Gear case that swings a welding torch. Datum: the output shaft's axis, along x; z runs up the torch. 300 a year, in spatter.

- Shaft: bearing 12 × 21 × 5 at x −18 to −13, located here. A lid on the x 20 face, centred by a 34.95 mm boss that enters the wheel's room to x 14, holds the other; M3 at y/z −36/12, −36/−19, 41/22, 41/−19.
- Wheel 33.6 mm across, x −4 to 4, hub to x 13. A 4 mm cross pin at x 7.5 reaches y 26, swings ±11 degrees and must be stopped before 13.
- Worm along z at y −21, 13.9 mm across: bearing 19 × 6 from z −19, bearing 21 × 5 from z 21, both sliding. Below, an M20 × 1 plug, 5 long, ends at z −24.
- Top, z 28: motor flange, M3 at ±13.5 round the worm, with a 20.97 mm spigot down to z 26 that backs the upper bearing; sensor, M8, at x 7.5, y 19, shoulder z 21, under a can whose 32 mm spigot is centred on x 0, y 19.
- Loads: 4.5 N m; 3 kg at x −73. Greased.

Worm and wheel need their axes square and 21 mm apart, so both are bored in one block of 6061, 40 × 87 × 52 mm, milled and black anodised. The bearing bores must be masked for the anodising, and so must the plug's thread, through which the lower bearing slides in: a film of some 15 µm narrows a bore by about as much, and the sliding fits have only 10 µm.

The wheel's room is a 35 mm bore from the lid's side, 0.7 mm clear of the teeth, ending at x −13. Behind it the shaft's bearing is pressed into a 20.99 mm seat. The worm's bore is 19.01 mm through, opened to 21.01 mm at the top, so its bearings slide in from opposite ends and the plug from below can take out the end float.

A pocket 15 mm wide gives the cross pin its swing. Its walls stop the pin at about 12 degrees, before the sensor is overrun. The sensor screws in directly above, in the floor of the can's 32 mm seat, which is 7 mm deep. An M4 thread in the outer end takes a set screw for the can, and an M6 thread beside it lets grease into the pocket.

The part in OpenSCAD (millimetres):

```openscad
// Weaver case.

$fn = 96;
eps = 0.01;

PITCH = [[3, 0.5], [20, 1]];  // ISO 261 coarse, and M20 x 1
TAP_DRILL = [[3, 2.5], [20, 19]];
LEAD_IN = 0.4;  // chamfer on bores and shaft ends
RING_FIT = 0.01;
B607 = [7, 10.8, 19, 6];
B6801 = [12, 14.9, 21, 5];
SEAT6801 = B6801[2] - RING_FIT;
BEARING_W = B6801[3];
CASE_W = 40;
CASE_Y = [-41, 46];
CASE_Z = [-24, 28];
CASE_R = 2;
LID_SCREWS = [[-36, 12], [-36, -19], [41, 22], [41, -19]];
WORM_Y = -21;
FLANGE_SPIGOT = 2;
ADJUSTER_D = 20;
ADJUSTER_L = 5;
WORM_SEAT = CASE_Z[1] - FLANGE_SPIGOT - BEARING_W;
GEAR_ROOM = 35;
GEAR_FLOOR = -13;
VANE_X = 7.5;
VANE_ROOM = [30, 15];
VANE_ROOM_R = 6.5;
FLANGE_SCREWS = 27;
CAN_Y = 19;
CAN_SPIGOT = [32, 7];

// Rotations that point the z axis that way
X = [0, 90, 0];
Y = [-90, 0, 0];
Z = [0, 0, 0];
DOWN = [180, 0, 0];

function both(size) = [-size / 2, size / 2];
function grid(a, b) = [for (p = both(a), q = both(b)) [p, q]];

FLANGE_HOLES = grid(FLANGE_SCREWS, FLANGE_SCREWS);
CAN_FLOOR = CASE_Z[1] - CAN_SPIGOT[1];
CAN_SCREW_Z = CAN_FLOOR + CAN_SPIGOT[1] / 2;
RING_RELIEF = 17;  // clears the inner ring of a 6801

half = CASE_W / 2;

module facing(way, points) {
    for (point = points)
        translate(point) rotate(way) children();
}

module drilled(d, depth) {
    translate([0, 0, -depth]) cylinder(d = d, h = depth + eps);
}

// A 90 degree countersink from top down to d.
module sunk(d, top) {
    depth = (top - d) / 2;
    translate([0, 0, -depth - eps])
        cylinder(r1 = d / 2 - eps, r2 = top / 2 + eps, h = depth + 2 * eps);
}

// A reamed or bored hole with a lead-in.
module seat(d, depth) {
    drilled(d, depth);
    sunk(d, d + 2 * LEAD_IN);
}

module tapped(m, depth, blind = true) {
    drilled(m, depth);
    if (blind)
        drilled(lookup(m, TAP_DRILL), depth + 3 * lookup(m, PITCH));
}

module outline() {
    hull() {
        translate([CASE_Y[0], CASE_Z[0] + CASE_R])
            square([CASE_Y[1] - CASE_Y[0], CASE_Z[1] - CASE_Z[0] - CASE_R]);
        for (y = [CASE_Y[0] + CASE_R, CASE_Y[1] - CASE_R])
            translate([y, CASE_Z[0] + CASE_R]) circle(CASE_R);
    }
}

// room for the wheel and its pin
module room() {
    circle(d = GEAR_ROOM);
    translate([VANE_ROOM[0] / 2, 0])
        offset(r = VANE_ROOM_R)
            square([VANE_ROOM[0] - 2 * VANE_ROOM_R, VANE_ROOM[1] - 2 * VANE_ROOM_R], center = true);
}

difference() {
    rotate([90, 0, 90])
        linear_extrude(CASE_W, center = true) outline();

    translate([GEAR_FLOOR, 0, 0]) rotate([90, 0, 90])
        linear_extrude(half - GEAR_FLOOR + eps) room();

    facing(X, [[GEAR_FLOOR, 0, 0]]) {
        seat(SEAT6801, BEARING_W);
        drilled(RING_RELIEF, CASE_W);
    }

    facing(Z, [[0, WORM_Y, CASE_Z[1]]]) {
        seat(B6801[2] + RING_FIT, CASE_Z[1] - WORM_SEAT + 0.5);  // the worm's outer rings slide in
        drilled(B607[2] + RING_FIT, CASE_Z[1] - CASE_Z[0]);
    }
    facing(DOWN, [[0, WORM_Y, CASE_Z[0]]])
        tapped(ADJUSTER_D, ADJUSTER_L + 1.5);

    facing(Z, [[0, CAN_Y, CASE_Z[1]]])
        seat(CAN_SPIGOT[0], CAN_SPIGOT[1]);
    facing(Z, [[VANE_X, CAN_Y, CAN_FLOOR]])
        tapped(8, CAN_FLOOR, blind = false);

    facing(Z, [for (p = FLANGE_HOLES) [p[0], WORM_Y + p[1], CASE_Z[1]]])
        tapped(3, 7);
    facing(X, [for (p = LID_SCREWS) [half, p[0], p[1]]])
        tapped(3, 8);

    facing(Y, [[0, CASE_Y[1], CAN_SCREW_Z]])
        tapped(4, CASE_Y[1] - CAN_Y, blind = false);
    facing(Y, [[0, CASE_Y[1], 0]])
        tapped(6, CASE_Y[1] - CAN_Y, blind = false);
}
```
